Two braces on each track frame of a crawler stop its drive mount from bending sideways, which makes 480 a year. Taking the track's middle and the frame's rear end as datums, the frame end is 180 mm wide, with 8 mm side walls and a 6 mm cross plate between them, and the mount is an upright plate, 20 mm thick and 230 mm high, that runs rearward with its outboard face 70 mm inboard. The sprocket's axis lies 225 mm behind the frame end, with teeth to 189 mm radius and 12 mm either side of the middle, and the drive's 244 mm flange sits from 52 to 72 mm inboard; the braces lie level, one reaching down to 76 mm below the axis and the other up to 93 mm above it. A track pull of 66 kN acts at the track's middle.

The pull acts 80 mm from the middle of the mount's plate: 66 kN x 80 mm = 5.3 kNm. The plate alone has a section modulus of 230 x 20² / 6 = 15,300 mm³ and would see 344 MPa, about its yield. Each gusset therefore ties it across the whole frame end and takes up to half of that moment.

It is 20 mm S355, cut by plasma and welded along two edges: 160 mm on the frame and 105 mm on the plate. The sprocket decides the shape between them. The gusset is only 36 mm deep there, which leaves about 8 mm to the teeth at the lower level. It then rises steeply to a 14 mm wide toe on the plate, ahead of the drive's flange.

The inner corner has a 25 mm radius, since the force turns there. Toward the outboard side the depth falls to 14 mm.

The gusset's own bending sets its thickness. The pull lies midway between the frame's walls, so each gusset must carry a quarter of it, 16.5 kN, across to the outboard wall. Where its depth starts to grow, 92 mm from that wall, this makes 1.5 kNm on a section modulus of 20 x 36² / 6 = 4,320 mm³, or 350 MPa against the 345 MPa yield at that thickness, for the gusset alone. The cross plate is welded along it, though, and at least 35 mm of that plate, up to the 80 mm hole in its middle, works as a flange. Together they have 6,600 mm³ at the gusset's free edge, which makes 230 MPa, two thirds of yield: the usual margin of 1.5. With a 15 mm gusset they would have 5,260 mm³ and see 290 MPa against a yield of 355 MPa, a margin of only 1.2. The further 5 mm lie toward the sprocket's axis, where they take less than 2 mm off the gap to the teeth.

CAD program (CadQuery, mm):

```python
"""Gusset. Ties the drive mount's plate across the frame's end, round the sprocket.

x runs inboard from the track's middle, y rearward from the frame's end.
"""

import cadquery as cq

FRAME_HALF = 90
MOTOR_PLATE_T = 20
GUSSET_T, GUSSET_L, GUSSET_DEPTH, GUSSET_TOE, GUSSET_KNEE_U = 20, 105, 36, 14, 22

face = FRAME_HALF - MOTOR_PLATE_T
gusset = (
    cq.Workplane("XY")
    .polyline([(-FRAME_HALF, 0), (face, 0), (face, GUSSET_L), (face - GUSSET_TOE, GUSSET_L), (GUSSET_KNEE_U, GUSSET_DEPTH),
               (0, GUSSET_DEPTH), (-FRAME_HALF, GUSSET_TOE)])
    .close()
    .extrude(GUSSET_T)
    .edges(cq.selectors.NearestToPointSelector((GUSSET_KNEE_U, GUSSET_DEPTH, GUSSET_T / 2)))
    .fillet(25)
)

result = gusset
```
